In a tube of 25 mm bore, this disc turns air pressure into push and pull on a rod: 412 N in service, 618 N at test. Taking its front face as z = 0, the rod is 9.92 mm and has a groove for holding the disc at z = −2, with a 9 mm floor 1.5 mm wide and 45° flanks, and an O-ring at z = 2.5 that stands out to 10.5 mm until the disc is slid over it from the front; a magnet and its holder press on the rear face at z = 5. A bought two-way seal, 25 x 18 x 2.3, goes round it. In front of the face, the cap leaves a 14.5 mm hole for anything that projects up to 4 mm, and air must pass round it. The need is 4,000 a year.

The fixing must be small, permanent and soft enough to form, so I turn the disc from 6061-T6 bar with a thin collar and crimp that into the rod's groove.

The disc is 24.5 across, which keeps metal 0.25 off the bore, and 5 thick. The seal's groove is 18 across and 2.6 wide, with a land of 1.2 on each side.

The collar is 12.5 across and 4 long, so its wall is 1.25, and 1 mm stays open round it in the cap. Crimping pushes a ring of metal to the 9 mm floor and leaves a waist of 11.7 outside. The flank has π/4 × (9.92² − 9²) = 13.7 mm², so 618 N presses on it with 45 MPa; a pull test must confirm this.

The rear edge of the bore goes over the O-ring first. Its 0.4 chamfer opens to 10.8, wider than the free ring, so the ring isn't cut.

The model, in build123d:

```python
"""Piston."""

from build123d import *

BORE = 25
EDGE = 0.2
PISTON_D, PISTON_L, PISTON_BORE, PISTON_LEAD = 24.5, 5, 10, 0.4
PISTON_SEAL_ID = 18
PISTON_SEAL_W = 2.6
COLLAR_D, COLLAR_L, COLLAR_WAIST = 12.5, 4, 11.7
CRIMP_D, CRIMP_W = 9, 1.5  # floor of the rod's groove under the collar


def section(*points):
    """Half section of a round piece about z, from (diameter, z) points."""
    with BuildSketch(Plane.XZ) as half:
        with BuildLine():
            Polyline(*[(d / 2, z) for d, z in points], close=True)
        make_face()
    return half.sketch


def band(inner, outer, z, length):
    """Half section of a plain ring, bore or groove."""
    return section((inner, z), (outer, z), (outer, z + length), (inner, z + length))


def crimp(floor, top, z):
    """Half section of a crimp about z, with 45 degree flanks."""
    narrow, wide = CRIMP_W / 2, (CRIMP_W + top - floor) / 2
    return section((floor, z - narrow), (top, z - wide), (top, z + wide), (floor, z + narrow))


def rims(piece, d):
    """The circular edges of one diameter, from the lowest up."""
    return piece.edges().filter_by(GeomType.CIRCLE).filter_by(lambda e: abs(2 * e.radius - d) < 0.001).sort_by(Axis.Z)


def disc(length, groove_d, groove_w, crimped):
    """A grooved disc that stands on z = 0, with its collar below."""
    with BuildPart() as body:
        revolve(band(PISTON_BORE, PISTON_D, 0, length))
        chamfer(rims(body, PISTON_D), EDGE)
        revolve(band(groove_d, BORE, (length - groove_w) / 2, groove_w), mode=Mode.SUBTRACT)
        revolve(band(PISTON_BORE, COLLAR_D, 0, -COLLAR_L))
        chamfer(rims(body, PISTON_BORE)[0], EDGE)
        if crimped:
            revolve(crimp(COLLAR_WAIST, COLLAR_D, -COLLAR_L / 2), mode=Mode.SUBTRACT)
            revolve(crimp(CRIMP_D, PISTON_BORE, -COLLAR_L / 2))
    return body.part


crimped = True

with BuildPart() as piston:
    add(disc(PISTON_L, PISTON_SEAL_ID, PISTON_SEAL_W, crimped))
    chamfer(rims(piston, PISTON_BORE)[-1], PISTON_LEAD)

result = piston.part
```
